Three upright bimetal strips bend to the right as motor current heats them. This piece collects the movement of whichever bends furthest and carries the pivot of a small lever.

Take the middle strip's right face, cold, and its rear edge as datum. The strips are 17.8 mm apart. Two partitions, 8.5 mm to the left and 9.3 mm to the right, have guide notches 2.3 mm high, from 4.1 to 9 mm behind the rear edge. A lid closes them.

The lever is 3 mm thick, from 1 to 4 mm behind the rear edge, with a 2 mm hole 20.15 mm to the left. It loads its pivot with up to 8.8 N, which a single strip may have to supply.

Travel is 1.1 mm left and 3 mm right. End walls stand 25.2 mm left and 26 mm right. Strip tips reach about 160 °C. One per relay, 100,000 a year.

A flat bar, 46.6 × 4.7 × 2 mm, runs in the notches with 0.3 mm of play in height. Its ends stay 1.3 mm from the left wall and 3.3 mm from the right when cold, enough for the travel.

Three round feelers, 1.9 mm thick, reach forward beside the strips' right faces, and their cone tips lead them in at assembly. If one strip supplies all 8.8 N, at 4.8 mm from the bar, the feeler's root sees 42 N mm / 0.67 mm³ = 63 MPa. A peg of the same thickness, 3 mm long, is the lever's pivot.

At 160 °C an ordinary polyamide would creep under this load. PPS with 40% glass stays stiff and needs no lubricant here. Bar, feelers and peg come from one injection mould, so their spacing does not depend on assembly.

The part in CadQuery (millimetres):

```python
"""Push slide. +x is to the right, +y to the rear. x = 0 lies 0.4 mm right of the middle strip's cold right face,
y = 0 lies 18 mm in front of its rear edge, and z = 0 is the bar's mid-height."""

import cadquery as cq

PITCH = 17.8
POLES = (-PITCH, 0, PITCH)
BIMETAL_X = -1.8
BIMETAL_T = 1.4
SLIDE_T = 2
SLIDE_X = (-24.3, 22.3)
SLIDE_Y = (22.2, 26.9)
FEELER_R, FEELER_Y = 0.95, 16.8
LEVER_X = POLES[0] + BIMETAL_X - FEELER_R


def slide(feeler_x):
    """A bar behind the bimetals, with a pointed feeler beside each."""
    bar = cq.Workplane("XY", origin=(SLIDE_X[0], SLIDE_Y[0], 0)).box(
        SLIDE_X[1] - SLIDE_X[0], SLIDE_Y[1] - SLIDE_Y[0], SLIDE_T, centered=(False, False, True)
    )
    feeler = (
        cq.Workplane("XY")
        .polyline([
            (0, SLIDE_Y[0]),
            (FEELER_R, SLIDE_Y[0]),
            (FEELER_R, FEELER_Y),
            (0.6 * FEELER_R, FEELER_Y - 1),
            (0, FEELER_Y - 1),
        ])
        .close()
        .revolve(360, (0, 0, 0), (0, 1, 0))
    )
    for x in POLES:
        bar = bar.union(feeler.translate((x + feeler_x, 0, 0)))
    return bar


peg = cq.Workplane("XZ", origin=(LEVER_X, SLIDE_Y[0], 0)).circle(FEELER_R).extrude(3)

result = slide(BIMETAL_X + BIMETAL_T + FEELER_R).union(peg)
```
